- Middle length of a small VTOL aircraft's body; holds the battery and joins both wings.
- Datum: x from centreline, y aft of the wing's leading edge, z above ground; mm.
- Nose section: y −66, 86 wide, z 47–121. Rear section: y 42, 98 wide, z 46–134. Two 1.75 × 10 pins, half in each section, set each joint: 3.6 inside the walls, at z 74 in front and z 96 behind.
- Wings: x ±57, NACA 4412, chord 140, 2.5° nose-up, leading edge z 62. An 8 mm spar crosses at y 34, z 68.3.
- Under the spar, each side passes a 10.2 × 5.2 plug beside two 1.8 cores.
- Battery tray: underside z 54, y −64 to 12; 10 mm straps at y −46 and −12. Pack 439 g, at 4 g.
- Nose leg: oval root 14 × 30, top z 49, centre y −29; M3 screws at y −34, −23; 25 N upward.
- Hatch: square end y 31; sill z 97, falling from y −20 to z 88 at y −58; 6 × 3 magnets at y 19, 5.5 inside the walls.
- Electronics deck: 58 wide, underside z 76, from y 17.
- Cooling air needed. Dry, 0–35 °C. 100 a year.

The loads are modest (the pack presses with 17 N at 4 g), so a light shell will do if the loads enter it at solid places. I print it in PLA with a 0.9 mm wall, standing on its rear joint frame.

A keel 16 mm wide rises from the floor to the tray at z 54. It is notched for the two straps, and 5 mm of it lies between the tray and the nose leg. The leg's screws are countersunk there, so that their heads stay below the tray. The leg's root sits in a shallow oval recess.

The wing stubs end in 1.8 mm walls, with 9 mm long seats round the spar's 8.2 mm bore. Below it, a window 12.4 × 5.4 mm passes the plug and the cores together. Triangular inlets, sunk 5 mm into the sides, let in the cooling air. The lugs for magnets and joint pins grow out of the wall on ramps, which print without support.

The part in build123d (millimetres):

```python
"""Pod front."""

import math
from functools import cache
from build123d import *

GLUE = 0.1  # bond line between printed faces
PLAY = 0.2  # a printed bore is this much wider than what is glued in it
LEAD_IN = 0.4  # chamfer on tubes and at the mouths of their bores
M3_CLEAR = 3.4
LE_Z, INCIDENCE, TE_THICK = 62, 2.5, 0.9
THICK, CAMBER = 0.12, 0.04  # NACA 4412
CENTRE_CHORD, OUTER_CHORD = 143, 123
STUB_X = 57
TIP_X = 348
BREATHER_D = 2.5
SPAR_Y, SPAR_Z, SPAR_D = 34, 68.3, 8
GROOVE_W, GROOVE_Z, GROOVE_SILL_Z, GROOVE_X = 12.4, 63, 57.6, (49, 126)  # passes an XT30 plug beside the other controller's two cores
NOSE_LEG_ROWS = [(49, -44, -14, 14), (47.5, -44, -14, 14), (42, -40, -15, 10), (0, -26, -3, 5)]
NOSE_LEG_SCREWS = (-34, -23)
PUSHER_Z = 94
POD_ROWS = [(-152, 2, 70, 74, 2, 2), (-150, 7, 66, 78, 2, 2), (-143, 14, 63, 86, 2.1, 2.2), (-125, 25, 59, 98, 2.2, 2.4), (-100, 36, 53, 110, 2.3, 2.6), (-66, 43, 47, 121, 2.4, 2.6),
            (-25, 48, 47, 130, 2.4, 2.7), (25, 49, 46, 134, 2.4, 3), (80, 49, 46, 134, 2.4, 3), (135, 44, 51, 129, 2.4, 3), (176, 34, 60, 121, 2.2, 2.6), (204, 20, 74, 114, 2, 2)]
FILLET_ROWS = [(22, 12, 5, 2.6, 1.5, 5), (35, 11, 5, 2.6, 1.5, 1), (42, 7, 4, 2.3, 1.3, 0), (47, 3, 2, 1.6, 1.1, 0), (52, 1, 1, 1.15, 1, 0), (STUB_X, 0, 0, 1, 1, 0)]  # x, growth forward and aft, swell above and below, rise
POD_WALL, AFT_WALL, FLAT_WALL, FRAME_W, FRAME_T = 0.9, 0.8, 0.8, 4.5, 1.8  # thinner behind the battery bay, for the balance
NOSE_RIDGE = (-146, 73)  # y, z: the hollow closes in a gable
NOSE_JOINT, MID_JOINT, POD_END = -66, 42, POD_ROWS[-1][0]
PINS, PIN_D, PIN_L = ((NOSE_JOINT, 74), (MID_JOINT, 96)), 1.75, 10
BATTERY_HATCH = [(31, 97), (-20, 97), (-58, 88), (-126, 88)]  # y, z of the sill, from the square end to the pointed one
REAR_HATCH = [(52, 104), (152, 104)]
HATCH_POINT = (0.7, 1.5)  # slopes of the point's flanks, across and along the pod
HATCH_GAP, RIM_T, MAGNET_D, MAGNET_H = 0.3, 1.6, 6, 3
NAIL_SLOT = (10, 2)
BATTERY_MAGNETS, REAR_MAGNETS = ((-82, 88), (19, 97)), ((63, 104), (94, 104))  # y, z
INLET_Y, INLET_Z, INLET_H, INLET_DEEP, INLET_CHEEK = (-58, -34), 80, 15, 5, 3.8
PITOT_X = 41
PITOT_Z = 77
PITOT_FAIRING_D = 6
SIDE_BREATHER_Y, SIDE_BREATHER_Z = -59, 67.5
PITOT_FAIRING_ROWS = [(-114, 0.5, 0), (-94, 16, 0), (-74, 16, 5)]  # y, reach of its web, depth sunk
MAST_Y = -65
MAST_BASE_Z = (116, 131)
FIREWALL_SPIGOT = (34, 8)
CHIN_Y = -100
CHIN_Z = 61
LEDGE_T = 1.6
SHELF_Z, SHELF_Y = 80, (-126, -70)
TRAY_Z = 54
TRAY_Y = (-64, 12)
KEEL_W = 16
STRAP_Y = (-46, -12)
STRAP_W = 10
DECK_Z = 76
DECK_Y = (17, 128)
DECK_HALF = (29, 40)
BOARD_HOLES = (48, 58)
X, Y, Z = Vector(1, 0, 0), Vector(0, 1, 0), Vector(0, 0, 1)
CUT, COMMON = Mode.SUBTRACT, Mode.INTERSECT
FAR = 600


def block(x=(-FAR, FAR), y=(-FAR, FAR), z=(-FAR, FAR)):
    """A box between limits; an axis that is left out is unbounded."""
    return Solid.make_box(*(abs(b - a) for a, b in (x, y, z)), Plane((min(x), min(y), min(z))))


def about(centre, width):
    return centre - width / 2, centre + width / 2


def rod(start, end, d):
    way = Vector(end) - Vector(start)
    return Solid.make_cylinder(d / 2, way.length, Plane(start, z_dir=way))


def spanwise(x, y, z, d):
    return rod((x[0], y, z), (x[1], y, z), d)


def lengthwise(x, y, z, d):
    return rod((x, y[0], z), (x, y[1], z), d)


def upright(x, y, z, d):
    return rod((x, y, z[0]), (x, y, z[1]), d)


def lead_in(mouth, way, d, size=LEAD_IN):
    """The countersink at the mouth of a bore that runs in that way."""
    past = 0.2
    return Solid.make_cone(d / 2 + size + past, d / 2 - past, size + 2 * past, Plane(Vector(mouth) - way * past, z_dir=way))


def side_prism(outline, x=(-FAR, FAR)):
    """An outline of (y, z) corners drawn across the span."""
    return Solid.extrude(Face(Wire.make_polygon([(x[0], y, z) for y, z in outline])), X * (x[1] - x[0]))


def plan_prism(outline, z):
    """An outline of (x, y) corners drawn upward."""
    return Solid.extrude(Face(Wire.make_polygon([(x, y, z[0]) for x, y in outline])), Z * (z[1] - z[0]))


def even(rows, count):
    """Rows at even steps, on curves that pass through the given rows and never overshoot them."""
    steps = [math.hypot(b[0] - a[0], max(abs(v - u) for u, v in zip(a[1:], b[1:]))) for a, b in zip(rows, rows[1:])]
    rates = [[(v - u) / h for u, v in zip(a, b)] for a, b, h in zip(rows, rows[1:], steps)]
    slopes = [rates[0], *([2 * p * q / (p + q) if p * q > 0 else 0 for p, q in zip(a, b)] for a, b in zip(rates, rates[1:])), rates[-1]]
    out = []
    for i in range(count):
        s, k = i * sum(steps) / (count - 1), 0
        while k < len(steps) - 1 and s > steps[k]:
            s, k = s - steps[k], k + 1
        t, h = s / steps[k], steps[k]
        out.append([(1 + 2 * t) * (1 - t) ** 2 * a + t * (1 - t) ** 2 * h * p + t * t * (3 - 2 * t) * b + t * t * (t - 1) * h * q
                    for a, b, p, q in zip(rows[k], rows[k + 1], slopes[k], slopes[k + 1])])
    return out


def foil(x, front, back, height, thick, camber=0, wall=0, swell=(1, 1)):
    """A NACA four-digit section at x over the chord line height(y). With wall: the room inside that skin."""
    chord = back - front

    def half(u):
        return 5 * thick * chord * (0.2969 * u ** 0.5 - 0.126 * u - 0.3516 * u ** 2 + 0.2843 * u ** 3 - 0.1036 * u ** 4) + TE_THICK / 2 * u

    def point(s):
        u = s * s
        arch = camber * chord * (1 - ((u - 0.4) / (0.4 if u < 0.4 else 0.6)) ** 2)
        mean, lean = sum(swell) / 2, (swell[0] - swell[1]) / 2 * math.tanh(4 * s)
        return Vector(x, front + u * chord, height(front + u * chord) + arch + math.copysign(half(u), s) * (1 + (mean + lean - 1) * (1 - u ** 4)))

    end = 1.0
    while wall and (point(end) - point(-end)).length < 2 * wall + 1.3:
        end -= 0.001
    places = [end * k / 10 for k in range(-10, 11)]
    points = [point(s) + (point(s + 0.001) - point(s - 0.001)).normalized().cross(X) * wall for s in places]
    return Wire([Edge.make_spline(points, parameters=list(range(21))), Edge.make_line(points[-1], points[0])])


def chord_at(x):
    return CENTRE_CHORD + (OUTER_CHORD - CENTRE_CHORD) * x / TIP_X


def wing_section(x, front, back, rise=0, wall=0, swell=(1, 1)):
    return foil(x, front, back, lambda y: LE_Z + rise - y * math.tan(math.radians(INCIDENCE)), THICK, CAMBER, wall, swell)


def oval(y, half, z0, z1, above=2, below=2, x=0):
    """A section across the pod or a fairing; a fullness of 2 is an ellipse."""
    points = []
    for k in range(24):
        across, up = math.sin(k * math.pi / 12), math.cos(k * math.pi / 12)
        n = above if up > 0 else below
        reach = (abs(across) ** n + abs(up) ** n) ** (-1 / n)
        points.append((x + half * across * reach, y, (z0 + z1) / 2 + (z1 - z0) / 2 * up * reach))
    return Wire([Edge.make_spline(points, periodic=True, parameters=list(range(25)))])


POD_STATIONS = even(POD_ROWS, 36)


@cache
def pod_body(fore=0, aft=None):
    """The pod's outside, or the room inside a wall of that thickness ahead of the middle joint and behind it."""
    sections = []
    for k, (y, half, z0, z1, above, below) in enumerate(POD_STATIONS):
        wall = aft if aft and y > MID_JOINT else fore
        a, b = POD_STATIONS[max(k - 1, 0)], POD_STATIONS[min(k + 1, len(POD_STATIONS) - 1)]
        side, floor, roof = (wall * math.hypot(1, (b[i] - a[i]) / (b[0] - a[0])) for i in (1, 2, 3))
        if not wall or half > side + 6:
            sections.append(oval(y, half - side, z0 + floor, z1 - roof, above, below))
    return Solid.make_loft(sections)


def pod_row(y):
    a, b = next((a, b) for a, b in zip(POD_STATIONS, POD_STATIONS[1:]) if b[0] >= y)
    return [u + (v - u) * (y - a[0]) / (b[0] - a[0]) for u, v in zip(a[1:], b[1:])]


def pod_section(y, inset):
    half, z0, z1, above, below = pod_row(y)
    return oval(y, half - inset, z0 + inset, z1 - inset, above, below)


def pod_half(y, z):
    """Half the pod's width at that place."""
    half, z0, z1, above, below = pod_row(y)
    up = (2 * z - z0 - z1) / (z1 - z0)
    n = above if up > 0 else below
    return half * (1 - abs(up) ** n) ** (1 / n)


def fillet_body(wall=0):
    """The left wing stub, which swells into the pod."""
    return Solid.make_loft([wing_section(x, -ahead, chord_at(x) + aft, rise, wall, (above, below)) for x, ahead, aft, above, below, rise in even(FILLET_ROWS, 9)])


def both_sides(shape):
    return [shape, shape.mirror(Plane.YZ)]


def wall_spots(places, inset, above=0):
    """Points at that inset from both sides of the pod."""
    return [Vector(side * round(pod_half(y, z + above) - inset, 1), y, z) for y, z in places for side in (1, -1)]


PIN_SPOTS = wall_spots(PINS, 3.6)
BATTERY_MAGNET_SPOTS, REAR_MAGNET_SPOTS = (wall_spots(places, 5.5, 4) for places in (BATTERY_MAGNETS, REAR_MAGNETS))


def lug(spot, reach, half_length, half_height):
    """A lug round a spot near the wall, with ramps that print without support."""
    out = math.copysign(1, spot.X)
    corners = [(-reach, -half_length), (16, -half_length - reach - 16), (16, half_length + reach + 16), (-reach, half_length)]
    return plan_prism([(spot.X + out * u, spot.Y + v) for u, v in corners], about(spot.Z, 2 * half_height))


def hatch_zone(sill, grow):
    """All that lies within a hatch's seam, grown by that much: above its sill, and inside the two flanks of its point."""
    (square, _), (point, low) = sill[0], sill[-1]
    way, (across, along) = math.copysign(1, point - square), HATCH_POINT
    start, length = point + 12 * way, abs(point - square) + 24
    keel_z = pod_row(point)[2] + 12 * along - grow * math.hypot(1, across, along)
    side = Wire.make_polygon([(-FAR, y, z) for y, z in [(square, 200), *sill[:-1], (start - way, low), (start - way, 200)]])
    flanks = Wire.make_polygon([(x, start, keel_z + across * abs(x)) for x in (-FAR, 0, FAR)])
    with BuildPart() as zone:
        add(Solid.extrude(Face(side.offset_2d(grow, Kind.INTERSECTION)), X * 2 * FAR))
        add(Solid.extrude(Face(flanks), Vector(0, -way, -along) * length), mode=COMMON)
    return zone.part


def rim_ramp(sill):
    """Leads from the wall up to the rim at a hatch's square end."""
    square, low = sill[0]
    foot = square - math.copysign(FRAME_W + 2.5, sill[-1][0] - square)
    with BuildPart() as ramp:
        add(block((-70, 70), (square, foot), (low - RIM_T, 140)))
        add(Solid.make_loft([pod_section(square, FRAME_W + 2.2), pod_section(foot, -0.3)]), mode=CUT)
    return ramp.part


def nail_slot(sill):
    """Lets a fingernail under a hatch's square end."""
    square, low = sill[0]
    return block(about(0, NAIL_SLOT[0]), (square, square - math.copysign(NAIL_SLOT[1], sill[-1][0] - square)), (low, FAR))


def chin(wall=0):
    """The flat under the nose from which the turret hangs."""
    y, z = CHIN_Y + wall / 2, CHIN_Z + wall
    return side_prism([(-FAR, 0), (-FAR, z), (y, z), (y + z, 0)])


def inlet(wall=0):
    """The left cooling inlet: a triangular ramp sunk into the side."""
    (front, back), outside = INLET_Y, pod_half(INLET_Y[1], INLET_Z)
    ends = [(front, pod_half(front, INLET_Z) - 0.4, 1.5), (back, outside - INLET_DEEP, INLET_H)]
    return Solid.make_loft([Wire.make_polygon([(x, y, z) for x, z in zip((floor - wall, outside + 5, outside + 5, floor - wall), sorted(about(INLET_Z, high + 2 * wall) * 2))])
                            for y, floor, high in ends], ruled=True)


def inlet_cheek(z):
    """Carries a corner of the ramp back to the wall."""
    back, reach = INLET_Y[1], INLET_DEEP + 6
    floor = pod_half(back, INLET_Z) - INLET_DEEP - FLAT_WALL
    return plan_prism([(floor, back), (floor + reach, back), (floor + reach, back + reach)], about(z, INLET_CHEEK))


def pitot_fairing():
    """A finger that stands off the left side of the nose and fades into it."""
    with BuildPart() as fairing:
        for y, web, sunk in PITOT_FAIRING_ROWS:
            with BuildSketch(Plane.XZ.offset(-y)), Locations((PITOT_X - web / 2 - sunk, PITOT_Z)):
                SlotCenterToCenter(web, PITOT_FAIRING_D)
        loft(ruled=True)
    return fairing.part


def keel():
    """Carries the tray and the nose leg, and lets the straps pass."""
    outline = [(NOSE_JOINT + 1, 40), (NOSE_JOINT + 1, TRAY_Z)]
    for y in STRAP_Y:
        front, back = about(y, STRAP_W + 1)
        outline += [(front - 2, TRAY_Z), (front, TRAY_Z - 2), (back, TRAY_Z - 2), (back + 2, TRAY_Z)]
    return side_prism([*outline, (TRAY_Y[1], TRAY_Z), (TRAY_Y[1] + TRAY_Z - 40, 40)], about(0, KEEL_W))


@cache
def pod_shell():
    """The whole hollow pod, from which the sections and hatches are cut."""
    with BuildPart() as frames:  # joint frames, hatch rims and the shelf's ledges
        add([block(y=(NOSE_JOINT - FRAME_T, NOSE_JOINT)), block(y=about(MID_JOINT, 2 * FRAME_T))])
        add(block(y=(SHELF_Y[0], NOSE_JOINT), z=(SHELF_Z - LEDGE_T, SHELF_Z)))
        for sill in (BATTERY_HATCH, REAR_HATCH):
            add([hatch_zone(sill, RIM_T), rim_ramp(sill)])
            add(hatch_zone(sill, -RIM_T), mode=CUT)
        add(block((-70, 70), (-160, 170), (30, 140)), mode=COMMON)
        add(pod_body(FRAME_W), mode=CUT)
    with BuildPart() as deck_ledges:
        add(both_sides(block((DECK_HALF[1] - 3, 70), (MID_JOINT, DECK_Y[1]), (DECK_Z - LEDGE_T, DECK_Z))))
        add(both_sides(block(about(BOARD_HOLES[0] / 2, LEDGE_T), (DECK_Y[0], MID_JOINT), (40, DECK_Z))))  # props under the battery's socket
    with BuildPart() as tail_ring:  # the wall thickens toward the firewall
        with BuildSketch(Plane.XY.offset(PUSHER_Z)):
            bore, start = (FIREWALL_SPIGOT[0] + PLAY) / 2, POD_END - FIREWALL_SPIGOT[1]
            Polygon((bore, POD_END + 1), (bore, start), (bore + 20, start - 20), (bore + 20, POD_END + 1), align=None)
        revolve(axis=Axis((0, 0, PUSHER_Z), Y))
    with BuildPart() as room:
        add(pod_body(POD_WALL, AFT_WALL))
        add(both_sides(fillet_body(POD_WALL + 0.3)))
        add(block(about(0, 2 * (STUB_X - FRAME_T))), mode=COMMON)
        add(chin(FLAT_WALL), mode=CUT)
        y, z = NOSE_RIDGE
        add(side_prism([(y, z), (y + 25, z + 30), (y - 10, z + 30), (y - 10, z - 30), (y + 25, z - 30)]), mode=CUT)
        for feature in (frames.part, deck_ledges.part, tail_ring.part, keel()):
            add(feature, mode=CUT)
        add([lug(spot, 3, PIN_L / 2 + 1, 3) for spot in PIN_SPOTS], mode=CUT)
        add([lug(spot, MAGNET_D / 2 + 1.5, 2.5, MAGNET_H + 1.2) for spot in BATTERY_MAGNET_SPOTS + REAR_MAGNET_SPOTS], mode=CUT)
        add([*both_sides(inlet(FLAT_WALL)), *[cheek for z in about(INLET_Z, INLET_H + 2 * FLAT_WALL - INLET_CHEEK) for cheek in both_sides(inlet_cheek(z))]], mode=CUT)
        add(both_sides(block((STUB_X - 9, STUB_X), (SPAR_Y - 6, MID_JOINT), (GROOVE_Z, 100))), mode=CUT)  # spar seats
        add(side_prism([(MAST_Y - 6, MAST_BASE_Z[0]), (MAST_Y + 6, MAST_BASE_Z[0]), (MAST_Y + 20, MAST_BASE_Z[0] + 14), (MAST_Y - 6, MAST_BASE_Z[0] + 14)], about(0, 12)), mode=CUT)  # pad under the mast
    with BuildPart() as shell:
        add(pod_body())
        add(both_sides(fillet_body()))
        add(pitot_fairing())
        add(chin(), mode=CUT)
        add(room.part, mode=CUT)
        add([lengthwise(spot.X, about(spot.Y, PIN_L + 0.4), spot.Z, PIN_D + PLAY) for spot in PIN_SPOTS], mode=CUT)
        add([upright(spot.X, spot.Y, about(spot.Z, 2 * MAGNET_H + HATCH_GAP), MAGNET_D + PLAY) for spot in BATTERY_MAGNET_SPOTS + REAR_MAGNET_SPOTS], mode=CUT)
    return shell.part


with BuildPart() as front:
    add(pod_shell())
    add(block(y=(NOSE_JOINT + GLUE / 2, MID_JOINT - GLUE / 2)), mode=COMMON)
    add([hatch_zone(BATTERY_HATCH, HATCH_GAP / 2), nail_slot(BATTERY_HATCH)], mode=CUT)
    add(both_sides(inlet()), mode=CUT)
    add([spanwise((-FAR, FAR), SPAR_Y, SPAR_Z, SPAR_D + PLAY), *both_sides(lead_in((STUB_X, SPAR_Y, SPAR_Z), -X, SPAR_D + PLAY))], mode=CUT)
    add(both_sides(spanwise((pod_half(SIDE_BREATHER_Y, SIDE_BREATHER_Z) - 3, STUB_X), SIDE_BREATHER_Y, SIDE_BREATHER_Z, BREATHER_D)), mode=CUT)
    add(both_sides(block((GROOVE_X[0], STUB_X - FRAME_T), about(SPAR_Y, GROOVE_W), (0, GROOVE_Z))), mode=CUT)
    add(both_sides(block((GROOVE_X[0], FAR), about(SPAR_Y, GROOVE_W), (GROOVE_SILL_Z, GROOVE_Z))), mode=CUT)  # the leads pass the end wall over a sill
    top, ahead, behind, thick = NOSE_LEG_ROWS[0]
    with BuildSketch(Plane.XY.offset(top)):  # the nose leg's seat
        with Locations((0, (ahead + behind) / 2)):
            Ellipse(thick / 2 + PLAY, (behind - ahead) / 2 + PLAY)
    extrude(amount=-10, mode=CUT)
    with Locations(*[(0, y, TRAY_Z) for y in NOSE_LEG_SCREWS]):  # the heads lie under the tray, clear of the cells
        CounterSinkHole(M3_CLEAR / 2, 3.4, depth=10, counter_sink_angle=90)

result = front.part
```
